- Catch wheel of a wrist joint's holding brake. It turns with a motor shaft at up to 3,000 rpm until a bolt drops into its path, then slips.
- Datum: shaft axis. The shaft is 15 mm in diameter.
- The bolt stands 22 mm from the axis. Its 3 mm stem is always there; its 8 mm head drops 3 mm into the wheel's plane.
- The wheel must be caught within a quarter turn.
- Friction rings, 21 mm outside and 16 mm inside, press on both faces with 40 N.
- Washers, rings, spring and shim take 5.0 of the 7.0 mm on the shaft. The spring is 3 mm free and 1.5 mm fitted.
- Slip torque 0.26 N m, dry.
- Needed: 1,800 a year, three per arm.

A wheel that is stopped dead should be hard and light. This one is 2 mm wear steel at 450 HB, laser cut, tumbled and ground on both faces. It stores only about 0.05 J at 3,000 rpm.

Four teeth meet the quarter-turn limit. They reach 19.7 mm from the axis. The stem's near side is at 20.5 mm, so the teeth pass it by 0.8 mm; the dropped head comes in to 18 mm and catches 1.7 mm of tooth. Each tooth narrows toward its tip, which keeps weight off the rim, and 0.8 mm radii relieve the corners.

The 25 mm hub covers the friction rings. Its 15.2 mm bore turns freely on the shaft. The faces are ground because thickness sets the spring's force: 0.05 mm changes the slip torque by 3%.

The part in build123d (millimetres):

```python
"""Small brake star."""

from build123d import *

STAR = 2
STAR_TEETH = 4
POLES = (1, 2)


class Small:
    """J4 to J6: size 14 strain wave gear, motor 54 x 27."""
    name, barrel, end, room, centre, port, rim, top, crown = "Small", 80, 78, 72, 66, 47.5, 111, 136, 5
    spigot, bolt, bolt_length, bolt_circle, keyhole, pin, port_ring, neck = 55, 3, 14, 64, 7, 2, 10, 54
    mouth, pilot, shoulder, cap_circle = 71, 58, 5, 67
    mount, mount_length, mount_count, mount_circle, tie_length = 3, 16, 9, 64, 12
    out, out_length, out_count, out_circle, hub, hub_pilot = 4, 16, 6, 27, 37, 16
    gear, gear_neck, gear_flange, gear_pilot, race, seal, teeth = 56, 54, 70, 44, 42, 48, 36
    race_top, flange_foot, gear_top, cam_foot, cam_top, plate_top, carrier_seat = 24, 33, 39, 35, 41, 42, 46
    journal, bearing, bearing_width, inner_ring, shaft_seal, seal_width, front_bearing, boss = 17, 26, 5, 19.9, 24, 3, 47, 30
    stator, stator_bore, rotor_bore, carrier, rear_bearing, back = 54, 32, 19, 57, 76, 83
    tube, tube_bore, tube_end, shaft_bore, nose, nose_seal, track, tail = 11, 8, 10, 12, 14, 20, 16, 15
    liner_bead = 9.6
    circlip, groove = 1, 14.3  # DIN 471
    lining, slip_force, slip_torque = 21, 40, 0.26  # 0.22 to 0.3 N m with drift: the loaded wrist asks 0.17, the gear bears 0.36
    star, star_hub, tooth, brake_pin, stem, head, bush = 39.4, 25, 7, 22, 3, 8, 6
    pole_pairs, encoder, encoder_bore, bits = 32, 29, 16, 19
    pillar_circle, lead_circle, lead_angle, lead_slot, encoder_board, drive_board, flare = 49, 43, -48, (12, 8), 56, 70, 32
    tube_plug, tube_can = (-21, 0), (-25.5, -7.2)
    port_plug, port_can, brake_plug, motor_plug, encoder_plug, reader_plug = 17.6, 24.8, 11, -14.5, -25, -20
    motor_gauge, motor_amps, bundle, bus_poles = 22, 1.1, 3.8, POLES
    motor_leads, brake_lead, encoder_lead, port_leads, tube_leads = (24, 31), 14, 22, (30, 33), (6, 17)
    rated, peak = 14, 36  # the gear's average and repeated peak


s = Small

root, tip = s.star_hub / 2 - 2, s.star / 2
with BuildPart() as piece:
    with BuildSketch() as star:
        Circle(s.star_hub / 2)
        with PolarLocations(0, STAR_TEETH, 180 / STAR_TEETH):
            Polygon((root, -s.tooth / 2), (tip, -s.tooth / 5), (tip, s.tooth / 5), (root, s.tooth / 2), align=None)
        fillet(star.vertices(), 0.8)
        Circle(s.tail / 2 + 0.1, mode=Mode.SUBTRACT)
    extrude(amount=STAR)

result = piece.part
```
